- Fixes a small gearmotor to the end wall of a round housing, beside the hollow shaft that it turns.
- Datum: shaft axis at x 0, y 0; the wall is z 0.
- Motor axis at x 0, y −28.8. The motor hangs in a pocket behind the wall, with its face at z 0. Boss 10 × 2; three M2 holes on radius 8.5, at 30°, 150° and 270°.
- Wall threads: two M3 on radius 28.8, 39° each side of the motor.
- The motor's leads come through at x 13, y −32.6, in a bush of 4.5 mm outside.
- Room: between radius 16 and 40.2 about the shaft. Gear and pinion turn from z 4 upward; the pinion reaches 8.8 mm from the motor's axis.
- Motor torque up to 0.47 N m. Dry gas. 150 a year.

Height is scarce: the gears start 4 mm above the wall. A flat 3 mm plate leaves 1 mm under them and still gives the motor's 2 mm boss a full seat.

The M2 screws lie under the pinion's teeth, so they are countersunk flush. The M3 screws stand outside the large gear and can keep ordinary heads.

The outline is a slot bent round the shaft on the 28.8 mm radius, 22.4 wide with round ends. It fills the ring-shaped room from radius 17.6 to 40, and leaves about 5 mm of metal outside the M3 holes.

Load is no problem. At 0.47 N m the teeth push the motor sideways with about 60 N, which the two M3 screws share.

A flat shape like this is cheapest cut by laser from 6061 sheet. The holes are then finished in a jig, which brings the gears close to their centre distance. The M3 holes are 3.4 mm wide and still let the plate shift 0.2 mm each way; that much toward the shaft would take up 0.15 mm of the gears' backlash. So with both gears on, the plate is slid until they turn freely with a little play, and only then are the M3 screws tightened.

CAD program (CadQuery, mm):

```python
"""Roll motor plate."""

import math
import cadquery as cq

SIDES = (1, -1)
CLEARANCE = {2: 2.2, 2.5: 2.7, 3: 3.4, 4: 4.5, 5: 5.5}  # ISO 273 holes
LEAD_IN = 0.3


def polar(r, degrees):
    return r * math.cos(math.radians(degrees)), r * math.sin(math.radians(degrees))


def circle_of(r, count, start=0):
    return [polar(r, start + 360 * k / count) for k in range(count)]


ROLL_MOTOR = {"d": 22, "boss": 10, "screw": 2, "holes": circle_of(8.5, 3, 30)}  # sizes at the face of a planetary gearmotor
ROLL_MODULE = 0.8
ROLL_TEETH = (52, 20)
ROLL_OFFSET = ROLL_MODULE * sum(ROLL_TEETH) / 2
ROLL_PLATE_T = 3
ROLL_LEAD_HOLE = (13, -32.6)
LEAD_BUSH = (3, 4.5, 5, 7.5)
ROLL_PLATE_SCREWS = [polar(ROLL_OFFSET, -90 + s * 39) for s in SIDES]
ROLL_MOTOR_SCREWS = [(u, v - ROLL_OFFSET) for u, v in ROLL_MOTOR["holes"]]

half_width = (ROLL_MOTOR["d"] + 0.4) / 2
outer, inner = ROLL_OFFSET + half_width, ROLL_OFFSET - half_width

plate = (
    cq.Workplane("XY")
    .moveTo(*polar(outer, -120))
    .threePointArc((0, -outer), polar(outer, -60))
    .tangentArcPoint(polar(inner, -60), relative=False)
    .threePointArc((0, -inner), polar(inner, -120))
    .tangentArcPoint(polar(outer, -120), relative=False)
    .close()
    .extrude(ROLL_PLATE_T)
)

result = (
    plate.faces(">Z")
    .workplane(origin=(0, 0, ROLL_PLATE_T))
    # Reamed or bored, with a lead-in.
    .pushPoints([(0, -ROLL_OFFSET)])
    .cskHole(ROLL_MOTOR["boss"], ROLL_MOTOR["boss"] + 2 * LEAD_IN, 90)
    .pushPoints(ROLL_MOTOR_SCREWS)
    .cskHole(CLEARANCE[ROLL_MOTOR["screw"]], 4.5, 90)
    .pushPoints(ROLL_PLATE_SCREWS)
    .hole(CLEARANCE[3])
    .pushPoints([ROLL_LEAD_HOLE])
    .cskHole(LEAD_BUSH[1], LEAD_BUSH[1] + 2 * LEAD_IN, 90)
)
```
